This shaft carries three sliding vanes in a vacuum pump at 1,430 rpm and 20 N m, in oil at about 84 °C, with gas at up to 1.5 bar pressing on one side; 1,200 are needed a year. It turns 9.95 mm off the centre of a bore 130 mm across and 166 mm long, clearing bore and end walls by 0.05 mm, and its vanes are 45 mm high, 6 mm thick and 165.8 mm long, with a 22 mm stroke and about half their height always held. From mid-length, each side takes a hardened sleeve of 30 mm bore from 83 to 119 mm, which runs in a needle bearing from 83.5 to 103.5 mm; the drive end takes a 28 mm coupling hub with an 8 × 7 × 25 mm key from 133 to 163 mm, and the other end a fan from 119 to 150 mm, its 24 mm bore tapered 0.5° with a flat 9 mm from the axis, held by an M8 screw.

The bore fixes the drum: 2 × (65 − 9.95 − 0.05) = 110 mm across, and 165.9 mm long. I turn it in one piece from C45 and grind the running surfaces; the sleeves bring the hard surface, so the shaft can stay soft.

The slots decide the section. Radial slots that leave a 44 mm core would be only 33 mm deep. Offset 25 mm from the axis, they reach 51 mm with the same core, which takes the 45 mm vane. They are 6.12 mm wide and run out at both ends, so a cutter can pass straight through.

The journals are 30.03 mm, a 0.03 mm shrink fit in the sleeves, with a relief beside the drum where the grinding wheel runs out. Half the gas load, 1.37 kN at about 10.5 mm, bends the 29 mm relief at only 6 MPa. The key sees 1,430 N on 3 × 17 mm, or 28 MPa.

The model, in CadQuery:

```python
"""Rotor."""

from math import radians, tan
import cadquery as cq

M8 = (8, 1.25)
ROTOR_D = 110
STAGE_L = 166
END_GAP = 0.05
ROTOR_L = STAGE_L - 2 * END_GAP
VANES = 3
SLOT_W = 6.12
SLOT_OFFSET = 25
SLOT_ROOT = -2
JOURNAL_D = 30.03
SLEEVE_L = 36
SHAFT_D = 28
DRIVE_END = 163
KEY_W = 8
KEY_L = 25
KEY_SEAT = 4
KEY_Z = 147
FAN_SEAT_D, FAN_TAPER, FAN_FLAT, FAN_END, END_TAP, CENTRE_HOLE = 24, 0.5, 9, 150, 20, 4  # the seat tapers like the moulded bore
JOURNAL_END = STAGE_L / 2 + SLEEVE_L


def tapped(thread, depth, z):
    plane = cq.Workplane("XY", origin=(0, 0, z))
    drill_d = round(thread[0] - thread[1], 1)
    drilled = plane.circle(drill_d / 2).extrude(depth + 3 * thread[1])
    return plane.circle(thread[0] / 2).extrude(depth).union(drilled)


def rotor_outline(end, d, taper=0):
    """Half section from the face of the drum to one end of the shaft."""
    r, z, root = JOURNAL_D / 2, ROTOR_L / 2, d / 2 + (end - 1 - JOURNAL_END) * tan(radians(taper))
    return [(ROTOR_D / 2, z), (r - 0.5, z), (r - 0.5, z + 3), (r, z + 3), (r, JOURNAL_END - 0.5), (r - 0.5, JOURNAL_END), (root, JOURNAL_END), (d / 2, end - 1), (d / 2 - 1, end), (0, end)]


fan_side = [(r, -z) for r, z in rotor_outline(FAN_END, FAN_SEAT_D, FAN_TAPER)][::-1]
rotor = (
    cq.Workplane("XZ")
    .polyline(fan_side + rotor_outline(DRIVE_END, SHAFT_D))
    .close()
    .revolve(360, (0, 0, 0), (0, 1, 0))
)

slot = (
    cq.Workplane("XY")
    .box(ROTOR_D, SLOT_W, STAGE_L, centered=(False, True, True))
    .translate((SLOT_ROOT, SLOT_OFFSET, 0))
)
for i in range(VANES):
    rotor = rotor.cut(slot.rotate((0, 0, 0), (0, 0, 1), i * 360 / VANES))

# DIN 6885 keyseat
keyseat = (
    cq.Workplane("ZX", origin=(0, SHAFT_D / 2, KEY_Z))
    .slot2D(KEY_L, KEY_W)
    .extrude(-KEY_SEAT)
)
rotor = rotor.cut(keyseat)

flat = (
    cq.Workplane("XY")
    .box(FAN_SEAT_D, FAN_SEAT_D, FAN_END, centered=(True, False, False))
    .translate((0, FAN_FLAT, -JOURNAL_END - FAN_END))
)
rotor = rotor.cut(flat)

rotor = rotor.cut(tapped(M8, END_TAP, -FAN_END))

centre = cq.Solid.makeCone(
    CENTRE_HOLE * tan(radians(30)), 0, CENTRE_HOLE,
    pnt=cq.Vector(0, 0, DRIVE_END), dir=cq.Vector(0, 0, -1),
)
rotor = rotor.cut(cq.Workplane(obj=centre))

result = rotor
```
